Left wall of a wall-hung bathroom cabinet, 3,000 a year. Positions are (mm from the room's wall, mm above the cabinet's underside), on the inner face.

- The top rests on its upper edge, at 380. Finished depth is 450, including 0.5 mm decor foil over the outer face and the front, rear and lower edges.
- Cross boards bring 8 mm dowels, 11 mm proud: (33, 8), (225, 8), (417, 8), (384, 372), (436, 372), (24, 30), (24, 82), (24, 264), (24, 292), (422, 214), (422, 246).
- Drawer runners: 6.3 mm Euro screws, 11.5 mm deep, at 93, 189, 381 and 413, on heights 55 and 299.
- Top's angles: same screws, (130, 365), (335, 365).
- Hanger: 9.8 mm pegs, 11 mm long, (34, 320), (34, 352), (66, 352); same screws, (66, 320), (98, 320), (98, 352). It carries 1,300 N down. Its hook rests on the wall plate at (11, 330), 24 mm in from the face. The weight acts about 240 mm from the wall, so the hook also holds the cabinet to the wall with 1,300 × (240 - 11) / 330 = 900 N.
- Steam and splashes; no fixings visible outside.

All dowels, pegs and screws enter the inner face, so a router with a boring head makes the 27 holes in one setting. They are blind: the deepest, 12.5 mm, leave 3.5 mm of a 16 mm board, and nothing shows outside.

The material is moisture-resistant MDF, sealed with varnish where no foil lies. The hanger's load rests on three pegs, which would press on the board with 1,300 / (3 × 9.8 × 11) = 4 MPa if they shared a central load. But the hook bears 34 mm nearer the wall than their centre and 11 mm lower, which twists the hanger by 1,300 × 34 + 900 × 11 = 54,000 N·mm. If the screws take no share, the peg at (34, 320) bears 300 + 840 N toward the wall and 430 + 420 N upward, together 1,420 N, and presses with 1,420 / (9.8 × 11) = 13 MPa. MDF crushes in its plane at some 10 to 20 MPa, so the sum doesn't clear the board: before production, a cabinet must hang with 1,300 N on each hanger without crushing its peg holes. The peg holes are 10 mm wide and 12 mm deep; the dowel holes are also 12 mm deep, which leaves 1 mm for glue. Screws get 5 mm holes.

The board is cut to 449 × 379.5 mm, so that it reaches the finished size once the foil is on. The outer face has 1 mm rounded edges for the foil to bend over.

CAD program (OpenSCAD, mm):

```openscad
// Left side, lying with its inner face up: x is minus the distance from the room's wall, y the height above the cabinet's underside.

$fn = 96;

DEPTH = 450;
HEIGHT = 380;
BOARD = 16;
FOIL = 0.5;  // PVC decor foil over the show face and the edges of the top, the fronts and the sides; their lengths and widths include it
RAIL_W = 80;
REAR_RAIL_W = 130;
RAIL_INSET = 16;
HANGER_CUT_H = 74;
GRIP_W = 60;
GRIP_Z = 200;
GRIP_INSET = 20;
SIDE_R = 1;
UPPER_Z = 290;  // undersides of the drawers' bottoms
LOWER_Z = 46;
DOWEL_D = 8;
DOWEL_IN = 11;
DOWEL_EDGE = 14;
FACE_HOLE = [DOWEL_D, DOWEL_IN + 1];  // diameter, depth
SYSTEM_HOLE = [5, 12.5];
PEG_HOLE = [10, 12];
BOTTOM_DOWELS = [33, DEPTH / 2, DEPTH - 33];
RUNNER_HOLES = [for (n = [0, 1, 7, 10]) -DEPTH + 37 + 32 * n];  // System 32
RUNNER_HOLE_Z = 9;
ANGLE_HOLE = 15;
ANGLE_YS = [-130, -335];
HANGER_Z = 310;

// System 32; the screws lie where the load lifts the flange
function hanger_grid(grid) = [for (g = grid) [-34 - 32 * g[0], HANGER_Z + 10 + 32 * g[1]]];
HANGER_PEGS = hanger_grid([[0, 0], [0, 1], [1, 1]]);
HANGER_SCREWS = hanger_grid([[1, 0], [2, 0], [2, 1]]);

// The two dowels across a strip.
function pair(width) = [DOWEL_EDGE, width - DOWEL_EDGE];

REAR_Y = -RAIL_INSET - BOARD / 2;
CROSS = [
    // Bottom-1
    for (y = BOTTOM_DOWELS) [y - DEPTH, BOARD / 2],
    // Rail-1
    for (y = pair(RAIL_W)) [y - DEPTH, HEIGHT - BOARD / 2],
    // Rail-2
    for (z = pair(RAIL_W)) [REAR_Y, BOARD + z],
    // Rear rail-1
    for (z = pair(REAR_RAIL_W - HANGER_CUT_H)) [REAR_Y, HEIGHT - REAR_RAIL_W + z],
    // Grip rail-1
    for (z = pair(GRIP_W)) [GRIP_INSET + BOARD / 2 - DEPTH, GRIP_Z + z],
];

EPS = 0.01;

// A board with its worked face at z = 0 and round edges for the foil
module board(length, width) {
    hull()
        for (a = [0 : 360 / $fn : 90]) {
            inset = SIDE_R * (1 - cos(a));
            h = BOARD - SIDE_R * (1 - sin(a));
            translate([inset, inset, -h])
                cube([length - 2 * inset, width - 2 * inset, h]);
        }
}

// Blind holes from the worked face
module holes(places, size) {
    for (at = places)
        translate([at[0], at[1], -size[1]])
            cylinder(d = size[0], h = size[1] + EPS);
}

difference() {
    translate([FOIL - DEPTH, FOIL, 0])
        board(DEPTH - 2 * FOIL, HEIGHT - FOIL);  // the top lies on its bare upper edge

    holes(CROSS, FACE_HOLE);
    holes([for (y = RUNNER_HOLES, z = [UPPER_Z, LOWER_Z]) [y, z + RUNNER_HOLE_Z]], SYSTEM_HOLE);
    holes([for (y = ANGLE_YS) [y, HEIGHT - ANGLE_HOLE]], SYSTEM_HOLE);
    holes(HANGER_PEGS, PEG_HOLE);
    holes(HANGER_SCREWS, SYSTEM_HOLE);
}
```
